This hatch covers a battery well in a bait boat's deck, against rain and waves. Datum: middle of the hinge axis; x outboard, y aft, z up, mm.

- Deck skin: z 3 as far as x 36.5, then falling 36° outboard. Recess: y -46.2 to 60.2, out to x 64.7, corners R8.2, 5.7 deep; its walls draw in 1° going down.
- Hinge: fixed 2 mm pins, reaching from lugs at y ±29 in to ±23. An upright face at x 2, below z -2.8, must stop the hatch at 110°.
- Latch: axis at x 63.8, z -20.3, centred on y -2; its ears lie 16.5 to 20.5 either side, on knurled 2 mm pins that the hatch holds. It must not swing inward as the hatch falls.
- Sponge seal: 5 wide around x 11.5 to 53.5, y -40 to 54; 3.2 high when shut, pushing 40 N.
- Battery: top at z -21, centre x 32.5, y 16, to be held down there; leads around reach z -18, and arch to z -6 over x 23 to 42, y -36 to -12.

10,000 a year.

The hatch must press a soft seal evenly while held only at its hinge and latch. I mould it in ABS, with a 2.5 mm skin that follows the deck's bend.

- A frame of ribs just inside the seal carries its 40 N to the pins. The ribs are 1.2 to 1.3 mm thick at the tip and about 1.6 mm at the skin, which limits sink marks on the visible face.
- Most ribs stop at z -15, clear of the leads, and none crosses their arch. The rib along the latch and one 13 mm keeper reach z -20.5; the keeper stands 0.5 mm above the battery.
- The gap at the ends is 1.2 mm on the flat top and narrows to 0.7 mm at the outer corners, since hatch and recess are both drafted. It is 1 mm along the outer edge, which swings outward as the hatch opens.
- Hinge holes are 2.3 mm, so the hatch turns freely. Latch holes are 1.985 mm, so they grip their pins.
- A tongue inboard of the hinge meets the stop face at 110°.
- Two lugs behind the latch's upper edge keep it from swinging in.

The part in build123d (millimetres):

```python
"""Hatch port, drawn in the boat's coordinates: the brief's datum lies at x 84.5, y -68, z 197."""

import functools
from math import atan, cos, degrees, hypot, radians, sin, tan
from build123d import *

PORT, STARBOARD = 1, -1
SIDES = (PORT, STARBOARD)
WALL = 2.5
DRAFT = 1
DECK_Z = 200
CREASE = (151, 178)
SHOULDER = (121, DECK_Z)
HATCH_Y = (-114, -8)
HATCH_OUT_X = 149
HATCH_R = 8
HATCH_GAP = 0.5
HATCH_SWING = 0.5  # more gap along its outer edge, which swings outward as it opens
HINGE, HINGE_Y, HINGE_L, HINGE_R, HINGE_END = (84.5, 197), -68, 70, 3, 6
END_PLAY = 0.4
TONGUE_L, HINGE_STOP = 5, 2  # from the hinge's axis: the tongue's nose, and the face that it stops on
HATCH_OPEN = 110
LATCH = (148.3, 176.7)
LATCH_Y = -70
LATCH_R = 2.7
LATCH_SPAN = 41
LATCH_EAR = 4
LUG_Y = 10
PIN_L = 12
PIN_TIGHT_D = 1.985
PIN_FREE_D = 2.3
BAY_AT = (117, -61)
BAY_Z = 56
SHELF_L = 18
PACK_H = 114
PACK_PLAY = 0.5
PAD_T = 6
PACK_AT, PACK_Z = (BAY_AT[0], BAY_AT[1] + SHELF_L / 2), BAY_Z + PAD_T
FRAME_X, FRAME_Y, FRAME_Z, FRAME_T, KEEPER_W = (98.4, 134.7), (-105.8, -16.2), 182, 1.2, 13  # ribs under the hatch, just inside its gasket


def inset(points, by):
    """An anticlockwise polygon with each edge moved inward, by one distance or one for each edge."""
    lines = []
    for k, (a, b) in enumerate(zip(points, [*points[1:], points[0]])):
        length = hypot(b[0] - a[0], b[1] - a[1])
        nx, ny = (a[1] - b[1]) / length, (b[0] - a[0]) / length
        lines.append((nx, ny, nx * a[0] + ny * a[1] + (by[k] if isinstance(by, list) else by)))
    return [((c * e - b * f) / (a * e - b * d), (a * f - c * d) / (a * e - b * d)) for (a, b, c), (d, e, f) in zip([lines[-1], *lines], lines)]


def polygon(points, radius=0):
    with BuildSketch() as sketch:
        Polygon(*points, align=None)
        if radius:
            fillet(sketch.vertices(), radius)
    return sketch.face()


def panel(x0, x1, y0, y1, radius=0):
    (x0, x1), (y0, y1) = sorted((x0, x1)), sorted((y0, y1))
    return polygon([(x0, y0), (x1, y0), (x1, y1), (x0, y1)], radius)


def drafted(face, start, end, draft=DRAFT, plane=Plane.XY):
    """A sketch extruded from start to end along the plane's normal; it narrows toward the end."""
    way = (0, 0, abs(end - start))
    solid = Solid.extrude_taper(face, way, draft) if draft else Solid.extrude(face, way)
    return plane.location * Pos(0, 0, start) * (solid if end > start else solid.mirror(Plane.XY))


def along_y(face, y0, y1, draft=0):
    """An x, z sketch extruded from y0 to y1."""
    return drafted(face, -y0, -y1, draft, Plane.XZ)


def block(x0, x1, y0, y1, z0, z1):
    return drafted(panel(x0, x1, y0, y1), z0, z1, 0)


def rod(at, d, start, end, draft=0, plane=Plane.XY):
    """A round of diameter d at start, which narrows toward its end by the draft (or widens, if negative)."""
    base = Plane((*at[:2], start), z_dir=(0, 0, end - start))
    length = abs(end - start)
    solid = Solid.make_cone(d / 2, d / 2 - length * tan(radians(draft)), length, base) if draft else Solid.make_cylinder(d / 2, length, base)
    return plane.location * solid


def rod_y(at, d, y0, y1, draft=0):
    return rod(at, d, -y0, -y1, draft, Plane.XZ)


def rib(a, b, tip, root, thick=1.4):
    """A drafted rib from a to b in plan, of that thickness at its tip."""
    wide = thick + 2 * abs(tip - root) * tan(radians(0.6))
    plane = Plane((*a, 0), x_dir=(b[0] - a[0], b[1] - a[1], 0), z_dir=(0, 0, 1))
    return drafted(panel(0, hypot(b[0] - a[0], b[1] - a[1]), -wide / 2, wide / 2), root, tip, 0.6, plane)


def roofline(t):
    """All that lies above the deck's top and port chamfer, lowered by t."""
    fall = (SHOULDER[1] - CREASE[1]) / (CREASE[0] - SHOULDER[0])
    points = [(40, DECK_Z), SHOULDER, (170, DECK_Z - fall * (170 - SHOULDER[0])), (170, 230), (40, 230)]
    return along_y(polygon(inset(points, [-t, -t, 0, 0, 0])), -150, 30)


def hatch_plan(t, inner_x, outer_x=HATCH_OUT_X):
    """The port hatch's outline, grown by t."""
    with BuildSketch() as plan:
        add(panel(inner_x, outer_x + t, HATCH_Y[0] - t, HATCH_Y[1] + t))
        fillet(plan.vertices().group_by(Axis.X)[-1], HATCH_R + t)
    return plan.face()


CHAMFER_FALL = degrees(atan((SHOULDER[1] - CREASE[1]) / (CREASE[0] - SHOULDER[0])))
HINGE_KNUCKLE = HINGE_L / 2 - HINGE_END - END_PLAY
LATCH_KNUCKLE = LATCH_SPAN / 2 - LATCH_EAR - END_PLAY


def hatch_pin_holes():
    """The port hatch's four pin holes: axis, diameter, mouth and floor."""
    holes = [(HINGE, PIN_FREE_D, HINGE_Y + end * HINGE_KNUCKLE, HINGE_Y + end * (HINGE_L / 2 - PIN_L - 0.5)) for end in SIDES]
    return holes + [(LATCH, PIN_TIGHT_D, LATCH_Y + end * LATCH_KNUCKLE, LATCH_Y + end * (LATCH_SPAN / 2 - PIN_L)) for end in SIDES]


def hatch_frame():
    """Ribs that carry the gasket's push to the pins: a ring, deepest along the latch, a cross rib whose keeper holds the pack down, and a cross over the overhanging aft end."""
    (inner, outer), (front, aft), middle, low = FRAME_X, FRAME_Y, PACK_AT[1], PACK_Z + PACK_H + PACK_PLAY
    across = [((inner - 0.5, y), (outer + 0.5, y)) for y in (front, middle, aft)] + [((inner, middle), (outer, aft)), ((inner, aft), (outer, middle))]
    along = [((x, front - 0.5), (x, aft + 0.5)) for x in FRAME_X]
    with BuildPart() as frame:
        add([rib(a, b, low, DECK_Z - WALL + 1, FRAME_T) for a, b in across + along])
        add(along_y(polygon([(inner - 3, low - 1), (outer - 1.2, low - 1), (outer - 1.2, low + 3), (outer - 4, FRAME_Z), (inner - 3, FRAME_Z)]), front - 3, aft + 3), mode=Mode.SUBTRACT)
        add(rib((PACK_AT[0] - KEEPER_W / 2, middle), (PACK_AT[0] + KEEPER_W / 2, middle), low, DECK_Z - WALL + 1, FRAME_T))
        add(roofline(WALL / 2), mode=Mode.SUBTRACT)
    return frame.part


@functools.cache
def make_hatch_port():
    under, (hx, hz), (lx, lz) = DECK_Z - WALL, HINGE, LATCH
    # Opened, the tongue's underside stands upright against the hinge block
    heel = lambda x: hz + (-HINGE_STOP + x * cos(radians(HATCH_OPEN))) / sin(radians(HATCH_OPEN))
    with BuildSketch() as knuckle:
        add(polygon([(hx + 6.2, DECK_Z), (hx - TONGUE_L + 0.1, DECK_Z), (hx - TONGUE_L, hz), (hx - TONGUE_L + 0.02, heel(-TONGUE_L)), (hx, heel(0)), (hx + 2.2, hz - 2), (hx + 6.2, under)]))
        with Locations(HINGE):
            Circle(HINGE_R - 0.1)
    skin, r = lambda x: CREASE[1] + (CREASE[0] - x) * tan(radians(CHAMFER_FALL)), LATCH_R - 0.1
    with BuildSketch() as eye:
        add(polygon([(lx - r, lz), (lx, lz), (lx, skin(lx)), (lx - 5, skin(lx - 5)), (lx - 5, skin(lx - 5) - 2), (lx - r - 0.1, lz + 3)]))
        with Locations(LATCH):
            Circle(r)
    with BuildPart() as hatch:
        add(drafted(hatch_plan(-HATCH_GAP, hx - 0.5, HATCH_OUT_X - HATCH_SWING), 172, DECK_Z + 1))
        add(roofline(WALL), mode=Mode.INTERSECT)
        add(roofline(0), mode=Mode.SUBTRACT)
        # Room for the hinge block and the latch's ears, and reliefs over the pins
        add([block(70, hx + HINGE_R + 0.5, HINGE_Y - HINGE_L / 2 - END_PLAY, HINGE_Y + HINGE_L / 2 + END_PLAY, 190, 205),
             *(block(lx - LATCH_R - 0.5, 160, LATCH_Y + end * LATCH_KNUCKLE, LATCH_Y + end * (LATCH_SPAN / 2 + END_PLAY), 165, 195) for end in SIDES),
             block(70, hx + 1.5, -150, 30, 190, hz + 1.3), block(lx - 1.4, 160, -150, 30, 165, lz + 1.3)], mode=Mode.SUBTRACT)
        # Knuckles, cored between their pin holes
        add(along_y(knuckle.face(), HINGE_Y - HINGE_KNUCKLE, HINGE_Y + HINGE_KNUCKLE))
        add(along_y(eye.face(), LATCH_Y - LATCH_KNUCKLE, LATCH_Y + LATCH_KNUCKLE))
        add([*(drafted(panel(hx - 0.9, hx + 7, HINGE_Y + y - 6, HINGE_Y + y + 6), 192, under) for y in (-14, 0, 14)),
             drafted(panel(lx - 4, lx + 0.6, LATCH_Y - 7, LATCH_Y + 7), 172, lz + 0.4)], mode=Mode.SUBTRACT)
        add([rod_y(at, d, mouth, floor) for at, d, mouth, floor in hatch_pin_holes()], mode=Mode.SUBTRACT)
        # Two lugs stand behind the latch's upper edge
        add([rib((lx - 1, LATCH_Y + end * LUG_Y), (lx + 1.3, LATCH_Y + end * LUG_Y), lz - LATCH_R - 1.8, lz - 1.5, 2) for end in SIDES])
        add(hatch_frame())
    return hatch.part


result = make_hatch_port()
```
